Small belt pulleys in a robot arm are open at their outer end. A washer under the shaft's end screw must hold each pulley on its shaft and keep the belt from running off. Each robot has four such pulleys, so 1200 washers are needed a year.

- Pulley end face: Ø37, with a Ø14 bore that opens to Ø15; the shaft ends 0.5 mm inside it
- Belt: its back runs at Ø40.5
- Screw: M5 cap head, Ø8.5 and 5 mm high, tightened to about 2.5 kN
- A cover's inner face lies 9.5 mm beyond the pulley's end

One flat disc does both jobs. At Ø44 it stands 1.7 mm above the belt's back and so acts as the pulley's missing flange.

It also bridges the bore. The screw head presses at a mean radius of 3.5 mm and the pulley supports it from 7.5 mm, which gives 2500 × 4 / 2π = 1590 N mm. With a 5.5 mm hole and 1.9 mm of thickness the section modulus is 11.6 mm³, so the stress averages about 137 MPa. At the edge of the hole it is several times that, and mild steel S235 yields a little there and passes the load outward. As the screw's pull is steady, the disc bears it.

Washer and screw head together stand 6.9 mm high, 2.6 mm short of the cover. At 1200 a year the discs are laser-cut, which needs no punching tool. They are tumbled, so that no burr cuts the belt, and zinc plated.

The part in CadQuery (millimetres):

```python
"""Pulley washer."""

import cadquery as cq

CLEAR = {3: 3.4, 4: 4.5, 5: 5.5, 6: 6.6, 8: 9, 10: 11}
WASHER_T = 1.9
WASHER_D = 44

result = (
    cq.Workplane("XY")
    .circle(WASHER_D / 2)
    .circle(CLEAR[5] / 2)
    .extrude(WASHER_T)
)
```
